This part closes the underside of a waterproof steering servo and takes heat from its electronics. Datum: middle of the underside, x toward the lead, z up, in mm.

- Case above: 40.7 x 20.5, corners R1.5, face at z 5.2. Its spigot, 38.7 x 18.5 R1.5, reaches down to z 3.8 and carries a 0.6 cord seal.
- M2 threads open at z 3.8, at x ±17.6, y ±7.8. Screw heads are 4 across and 1.6 high, each over a 0.5 cord ring, and must not pass z 0.
- Circuit board, underside z 2.8: 28.2 x 17.7, with a 7.4 wide tongue to x -18.95 and +18.
- Transistors round x -7.5 end at z 1.75 and need a 1 mm thermal pad squeezed by a quarter.
- Lead grommet at the +x end: neck 6.1 wide, z 0.85 to 5.35, squeezed 0.15 on each side.
- IP67, 3,000 a year.

The cover has to conduct heat and hold a seal, so it is 6061-T6, milled from bar in two set-ups and anodised. Dies would have to be paid off over only 3,000 pieces a year.

The floor is 1 mm thick. That leaves 0.75 mm under the transistors, which squeezes the 1 mm pad by a quarter. The spigot's seat has 0.04 mm of play all round. Above it, a rebate 0.48 mm wide squeezes the 0.6 mm cord by 20 %, and a 30 degree lead-in guides the ring in.

The four corners are cut away up to z 2.2, so the 1.6 mm heads stay 0.6 mm above the underside. Each head has a 3.2 mm seat, 0.4 mm deep, for its ring. The pocket follows these corners with a 0.8 mm wall and clears the board by 0.4 mm.

A notch 5.8 mm wide squeezes the grommet's neck. As only one end has it, the cover goes on one way only.

The model, in CadQuery:

```python
"""Bottom cover."""

import math
import cadquery as cq

LENGTH = 40.7
WIDTH = 20.5
CORNER_R = 1.5
EDGE = 0.2  # chamfer of the outer edges
Z_SEAM = 5.2
SPIGOT_INSET, SPIGOT_PLAY = 1, 0.04
REBATE_W = 0.48
REBATE_H = 0.75
REBATE_EDGE, REBATE_SLOPE = 0.15, 30  # lead-in, wider than the ring stands proud
REBATE_LEAD = REBATE_EDGE / math.tan(math.radians(REBATE_SLOPE))
SCREW_X, SCREW_Y = 17.6, 7.8
SCREWS = [(i * SCREW_X, j * SCREW_Y) for i in (-1, 1) for j in (-1, 1)]
CASE_CLEAR = 2.2
RELIEF_X, RELIEF_Y, RELIEF_R, RELIEF_EDGE_R, Z_RELIEF = 15.3, 4.9, 2.2, 0.8, 2.2  # corner reliefs for the screw heads
RING_SEAT_D = 3.2
RING_SEAT_H = 0.4
Z_BOARD_TOP = 3.8
Z_FLOOR, COVER_WALL, POCKET_R = 1, 0.8, 1.6
NOTCH_W = 5.8
UNDER = cq.Plane(origin=(0, 0, Z_RELIEF), xDir=(1, 0, 0), normal=(0, 0, -1))


def level(z):
    return cq.Workplane("XY", origin=(0, 0, z))


def outline():
    return cq.Sketch().rect(LENGTH, WIDTH).vertices().fillet(CORNER_R).reset()


def spigot(grow=0):
    inset = SPIGOT_INSET - grow
    return cq.Sketch().rect(LENGTH - 2 * inset, WIDTH - 2 * inset).vertices().fillet(CORNER_R + grow).reset()


def cross(z, height, x, y, neck_x, neck_y, outer_r, inner_r):
    """A rectangle less its four corners, with rounded upright edges."""
    body = level(z).rect(2 * x, 2 * neck_y).extrude(height)
    body = body.union(level(z).rect(2 * neck_x, 2 * y).extrude(height))
    body = (
        body.edges("|Z")
        .filter(lambda e: math.dist((abs(e.Center().x), abs(e.Center().y)), (neck_x, neck_y)) < 0.01)
        .fillet(inner_r)
    )
    return (
        body.edges("|Z")
        .filter(lambda e: abs(e.Center().x) > x - 0.01 or abs(e.Center().y) > y - 0.01)
        .fillet(outer_r)
    )


def relieved():
    """The case's outline less the four corners, where the screw heads sit."""
    return cross(0, Z_RELIEF, LENGTH / 2, WIDTH / 2, RELIEF_X, RELIEF_Y, RELIEF_EDGE_R, RELIEF_R)


def board_room():
    """The bottom cover's pocket, which goes round the corner reliefs."""
    x, y = LENGTH / 2 - SPIGOT_INSET, WIDTH / 2 - SPIGOT_INSET
    neck_x, neck_y = RELIEF_X - COVER_WALL, RELIEF_Y - COVER_WALL
    return cross(Z_FLOOR, Z_BOARD_TOP - Z_FLOOR, x, y, neck_x, neck_y, POCKET_R, RELIEF_R + COVER_WALL)


# the lead's notch, by which the cover goes on one way only
notch = level(Z_FLOOR).center(LENGTH / 2, 0).rect(4 * SPIGOT_INSET, NOTCH_W).extrude(Z_SEAM)

lead_in = level(Z_SEAM).placeSketch(spigot(REBATE_W + REBATE_EDGE)).extrude(-REBATE_LEAD, taper=REBATE_SLOPE)

result = (
    level(Z_RELIEF)
    .placeSketch(outline())
    .extrude(Z_SEAM - Z_RELIEF)
    .union(relieved())
    .faces("<Z or >Z")
    .edges()
    .chamfer(EDGE)
    .cut(lead_in)
    .cut(level(Z_SEAM - REBATE_H).placeSketch(spigot(REBATE_W)).extrude(REBATE_H))
    .cut(level(Z_BOARD_TOP).placeSketch(spigot(SPIGOT_PLAY)).extrude(Z_SEAM - Z_BOARD_TOP))
    .cut(board_room())
    .cut(notch)
    .copyWorkplane(cq.Workplane(UNDER))
    .pushPoints(SCREWS)
    .cboreHole(CASE_CLEAR, RING_SEAT_D, RING_SEAT_H, Z_BOARD_TOP - Z_RELIEF)
)
```
